One end of a toy's crankshaft: it carries the right front leg and drives a rod to the right rear leg. Distances run outward from the toy's mid-plane, along the shaft.

- Shaft: steel hexagon, 5 mm across flats, ending at 15.5. A gear on it ends at 5.5.
- Gearbox: plain ABS bore of 10.1 mm, from 9 to 11.5.
- Rod: 2.4 thick, from 15.7 to 18.1, with a 14.0 bore. Its centre circles 3 mm from the shaft.
- Leg carrier: blind bore from 18.5 to 32.3, 10.6 at the mouth behind a 0.3 mm chamfer that clears the pin's root fillet, narrowing by 0.6 degrees a side. Its axis also circles at 3 mm.
- Seen from outside, the rod's centre lies 24.6 degrees clockwise of the carrier's.
- 60 rpm, 0.08 N m, greased.
- Abuse: 5.1 N m of bending from the leg; 330 N along the rod.
- 100,000 a year.

Three round bearings and a hexagon sit on three different axes. Turned from steel that is several set-ups; moulded in acetal it is one piece that also serves as its own bearing material.

The leg's pin decides the strength. At 10.4 mm with a 4.2 mm core, 5,110 N mm / 107.5 mm³ gives 47.5 MPa. The core leaves an even wall of about 3 mm. The root has a 0.4 mm fillet, but its notch factor is still about 2.1, which makes 100 MPa if the material stayed elastic. Acetal yields at 60 to 70 MPa, so the root will yield locally under the abuse load, and it must be tested.

The rod runs on a 13.75 mm sheave. That circle encloses the pin, so the rod slips on over the pin from outside. A 16.2 mm cheek stops it on the inside.

The journal is 10 mm across and reaches in to 5.5, against the gear. This gives the hexagon 10 mm of length: the outer 7 are straight and 0.08 mm tight, the rest has draft and a lead-in.

CAD program (CadQuery, mm):

```python
"""Crank right."""

import math
import cadquery as cq

UP = cq.Vector(0, 0, 1)
DRAFT = 0.6
SEAM_Z = 85  # the level seam of belly and back
FRONT_HIP_X, FRONT_HIP_Z, REAR_HIP_X = 30, 73, -33
THROW = 3
ARM = 18
CRANK = cq.Vector(FRONT_HIP_X, 0, FRONT_HIP_Z + THROW - SEAM_Z)
REAR_AXLE = cq.Vector(REAR_HIP_X, 0, 0)
HIP_SPAN = (REAR_AXLE - CRANK).Length
ARM_LEAN = math.asin(ARM / HIP_SPAN) + math.asin(-CRANK.z / HIP_SPAN)  # square to the rod
PLAY = 0.2
HEX_AF, SHAFT_L, GRIP = 5, 31, 0.08  # the hexagon carries the torque; gear and cranks are shut in, and the grip only takes out play
JOURNAL_D = 10
JOURNAL_Y = 5.5
CRANK_HUB_D = 12
HUB_Y = 11.8
CHEEK_Y = 14.3
ROD_Y = 15.7
CARRIER_Y = 18.5
CHEEK_D = 16.2
SHEAVE_D = 13.8
CRANK_PIN_D = 10.4
CRANK_PIN_END = 32
CRANK_PIN_CORE = 4.2


def slope(degrees):
    return math.tan(math.radians(degrees))


def post(start, way, d, length, draft=DRAFT):
    """A round boss or hole, d across at its start, that widens by the draft along its way."""
    return cq.Workplane(obj=cq.Solid.makeCone(d / 2, d / 2 + length * slope(draft), length, cq.Vector(start), way))


def lead_in(mouth, way, d, size=0.3):
    """The chamfer at the mouth of a hole that goes in along way."""
    return post(cq.Vector(mouth) + way * (size + 0.1), way * -1, d - 0.2, size + 0.1, 45)


def hex_bore(start, end, draft=0.0):
    """A hexagon that grips the crankshaft at its start."""
    corners = [(HEX_AF - GRIP + 2 * abs(z - start) * slope(draft)) / math.sqrt(3) for z in (start, end)]
    return (
        cq.Workplane("XY", origin=(0, 0, start))
        .polygon(6, 2 * corners[0])
        .workplane(offset=end - start)
        .polygon(6, 2 * corners[1])
        .loft(ruled=True)
    )


def make_crank_left():
    """The journal runs in the gearbox; the pin carries the front leg; the sheave, square to the rod when the leg hangs straight, drives the rod."""
    x, y = -THROW * math.sin(ARM_LEAN), THROW * math.cos(ARM_LEAN)
    root, land = CARRIER_Y - PLAY, SHAFT_L / 2 - 7
    cheek = cq.Workplane("XY", origin=(x, y, CHEEK_Y)).circle(CHEEK_D / 2).extrude(ROD_Y - PLAY - CHEEK_Y)
    return (
        post((0, 0, HUB_Y), UP * -1, JOURNAL_D, HUB_Y - JOURNAL_Y, -DRAFT)
        .union(post((0, 0, HUB_Y), UP, CRANK_HUB_D, CHEEK_Y - HUB_Y, 1))
        .union(cheek)
        .union(post((x, y, root), UP * -1, SHEAVE_D - 0.05, root - CHEEK_Y))
        .union(post((0, THROW, root), UP, CRANK_PIN_D, CRANK_PIN_END - root, -DRAFT))
        .edges(cq.selectors.NearestToPointSelector((0, THROW, root)))
        .fillet(0.4)
        .faces("<Z or >Z")
        .edges()
        .chamfer(0.4)
        .cut(hex_bore(land, SHAFT_L / 2))
        .cut(hex_bore(land, JOURNAL_Y, DRAFT))
        .cut(lead_in((0, 0, JOURNAL_Y), UP, HEX_AF + 0.5))
        .cut(post((0, THROW, root - 0.3), UP, CRANK_PIN_CORE, CRANK_PIN_END - root + 1))
    )


result = make_crank_left().mirror("YZ")
```
